Behind a trench cutter, a 4 mm scraper plate cleans the trench. Roots catch its foot and pull back with 7.5 kN, so it needs a backbone on the machine's centre plane.

Datum: lower rear edge of the hood; forward and up positive. The scraper's front face stands 38 ahead from +122 down to -106. There it bends forward through 32° at 150 radius, slopes straight on from -185 to 126 ahead at -291, then drops straight to -334. The root pulls at -321. A 120 high, 60 wide, 4 mm wall steel tube runs forward from the hood, between +62 and +182; it may be slotted. The scraper's edges already have 56 × 6 mm ribs.

Blades spin on both sides, so stay in the shadow of the leg, 33 either side of centre. The leg's foot, 98 radius, is centred 397 ahead at -71. Abrasive wet soil. 200 a year.

The moment grows from the foot up to the tube, so the keel does too. It is a flat 10 mm S355 plate on edge, deep in the direction of the pull and thin enough to pass between the blades.

Under the tube it is 140 mm deep: 7.5 kN × 383 mm / 32,700 mm³ = 88 MPa. At the scraper's bend it is 86 mm deep and sees 103 MPa, counting the keel alone. Below that it tapers to a toe at -306, faster than the moment falls. At -289 it is 23 mm deep and alone would see its highest stress, 7.5 kN × 32 mm / 860 mm³ = 279 MPa. That is still under the 355 MPa yield of S355, and the edge ribs share the load there.

The top runs right through the tube and ends 0.5 mm below its upper face. Welded at both walls, it hands its moment over as a couple about 116 mm apart, instead of tearing at one thin wall.

Laser cutting gives the curved rear edge that follows the scraper, so one weld runs down the whole joint. Large radii on the front edge avoid notches.

CAD program (CadQuery, mm):

```python
"""Trailing keel. Runs down the front of the scraper, in the lee of the leg and between the blades on both sides.

Drawn lying flat: from the brief's datum x runs forward and y up. z is the thickness, from 0 to 10, with the machine's centre plane at 5.
"""

from math import atan2, tan
import cadquery as cq

HOOD_T = 4
HOOD_BEAM_Z = 122
HOOD_BEAM_H = 120
SCRAPER_Y = 34
SCRAPER_KNEE = -150
SCRAPER_R = 150
SCRAPER_LIP = (122, -292)
KEEL_T, KEEL_DEPTH, KEEL_WAIST, KEEL_TOE = 10, 140, 90, (150, -306)  # for 7.5 kN at the foot, where the machine's tracks slip; their drive could pull 13 kN

back, top, (lip_y, lip_z) = SCRAPER_Y + HOOD_T, HOOD_BEAM_Z + HOOD_BEAM_H / 2 - 0.5, SCRAPER_LIP

# The scraper's front face bends this much higher than its back face
rise = HOOD_T * tan(atan2(lip_y - SCRAPER_Y, SCRAPER_KNEE - lip_z) / 2)

knee = (back, SCRAPER_KNEE + rise)
lip = (lip_y + HOOD_T, lip_z + rise)
waist = (back + KEEL_WAIST, SCRAPER_KNEE)
shoulder = (back + KEEL_DEPTH, top - HOOD_BEAM_H - 10)

result = (
    cq.Workplane("XY")
    .polyline([(back, top), knee, lip, (lip[0], KEEL_TOE[1]), KEEL_TOE, waist, shoulder, (back + KEEL_DEPTH, top)])
    .close()
    .extrude(KEEL_T)
)

for corner, radius in (
    (knee, SCRAPER_R),
    (lip, 6 + HOOD_T),
    (KEEL_TOE, 10),
    (waist, SCRAPER_R),
    (shoulder, 40),
):
    result = result.edges(cq.selectors.NearestToPointSelector((*corner, KEEL_T / 2))).fillet(radius)
```
